This door closes the lower compartment of a delivery robot and rises 265 to open, passing behind the upper door. Datum: robot centre at the floor, y rearward, front at −y.

- Cover a mouth 320 wide from z 312 to 547. The sill below ends at z 285; keep about 2 clear.
- Behind it: a fascia at y −215, and side faces at y −175.
- In front, the upper door's screw heads reach back to y −232. Its strap legs pass at x ±196 and cut the front corners at 45 degrees: the inner faces slant from x ±196, y −197 to x ±159, y −234.5.
- A steel strap, from z 545 to 605, drives the door. Its front face is at y −221.5, with holes of 3.4 at x −125, 0 and 125, z 554 and 596. It pushes with up to 60 N.
- Guests touch and knock it; 10 to 40 °C.
- 3,000 a year.

The door has 17 mm between the screw heads in front and the fascia behind, so it must be a thin shell that is stiff by shape. I mould it in PC-ABS, 3 thick, for knocks.

Its face is at y −230, 2 behind the passing screw heads. At 386 wide it clears the strap legs by 3 a side. The corners turn back on a radius of 55, which stiffens the upright edges and stays clear of the slanted straps. They stop at y −177, 2 short of the side faces. That is also 2 short of where the arc would run parallel to the mould's draw, so about 2 degrees of draft remain.

Four level ribs and two upright ones stiffen the back. They are at most 4.5 high and stay 7.5 off the fascia. Six bosses, 5.5 high, meet the strap and take 3 mm thread-forming screws. The door reaches from 287 to 608, which covers the mouth and the strap.

CAD program (FreeCAD, mm):

```python
"""Lower door."""

import math

import FreeCAD as App
import Part
from FreeCAD import Vector

WIDTH = 420
DEPTH = 490
CORNER = 70
HX, HY = WIDTH / 2, DEPTH / 2
JAMB = HY - CORNER  # the flat sides end here, and the doors begin
WALL, SEAM, DOOR_GAP = 3, 0.5, 2
DRAFT = math.tan(math.radians(0.7))
SIDES = (-1, 1)
WAIST_Z = 285
LOWER_DOOR_Z = (WAIST_Z + DOOR_GAP, 608)
DOOR_STEP = 15
LOWER_DOOR_HX = 193
PILOT, BOSS_D = 2.4, 6.2  # for 3 mm thread-forming screws
DOORS = {
    "lower": dict(z=575, face=-HY + DOOR_STEP),
}
DOOR_BOSS_H = 5.5


def door_bosses(door):
    return [(x, door["z"] + s * 21) for x in (-125, 0, 125) for s in SIDES]


def rect(x0, x1, z0, z1, y):
    return Part.makePolygon([
        Vector(x0, y, z0),
        Vector(x1, y, z0),
        Vector(x1, y, z1),
        Vector(x0, y, z1),
        Vector(x0, y, z0),
    ])


def rib(x0, x1, z0, z1, root, tip):
    d = DRAFT * abs(tip - root)
    sections = [rect(x0, x1, z0, z1, root), rect(x0 + d, x1 - d, z0 + d, z1 - d, tip)]
    return Part.makeLoft(sections, True, True)


def pegs(d, spots, root, tip):
    """Drafted round posts, d across at the tip."""
    h = tip - root
    return [
        Part.makeCone(d / 2 + DRAFT * h, d / 2, h, Vector(x, root, z), Vector(0, 1, 0))
        for x, z in spots
    ]


def drill(d, spots, tip, depth):
    return [Part.makeCylinder(d / 2, depth, Vector(x, tip, z), Vector(0, -1, 0)) for x, z in spots]


def plan(inset, half, z0, z1):
    """The body's outline from above, drawn in by inset, as a block from z0 to z1."""
    block = Part.makeBox(2 * half, 2 * (HY - inset), z1 - z0, Vector(-half, inset - HY, z0))
    uprights = [e for e in block.Edges if e.BoundBox.ZLength > 1]
    return block.makeFillet(CORNER - inset, uprights)


def door_inside(shell, door, rib_zs):
    """Ribs, and bosses for the strap"""
    back = door["face"] + WALL
    parts = []
    for z in rib_zs:
        parts.append(rib(-136, 136, z - 0.9, z + 0.9, back - 0.5, back + 4.5))
    for x in (-62, 62):
        parts.append(rib(x - 0.9, x + 0.9, rib_zs[0], rib_zs[-1], back - 0.5, back + 4))
    spots = door_bosses(door)
    parts += pegs(BOSS_D, spots, back - 0.5, back + DOOR_BOSS_H)
    body = shell.multiFuse(parts).removeSplitter()
    return body.cut(Part.makeCompound(drill(PILOT, spots, back + DOOR_BOSS_H, 6.5)))


low, high = LOWER_DOOR_Z
shell = plan(DOOR_STEP, LOWER_DOOR_HX, low - 5, high + 5).cut(
    plan(DOOR_STEP + WALL, LOWER_DOOR_HX - WALL, low - 5, high + 5)
)
shell = shell.common(rib(-HX, HX, low - SEAM, high, -JAMB - DOOR_GAP, -HY))
door = door_inside(shell, DOORS["lower"], (310, 385, 460, 535))

result = door
Part.show(result)
```
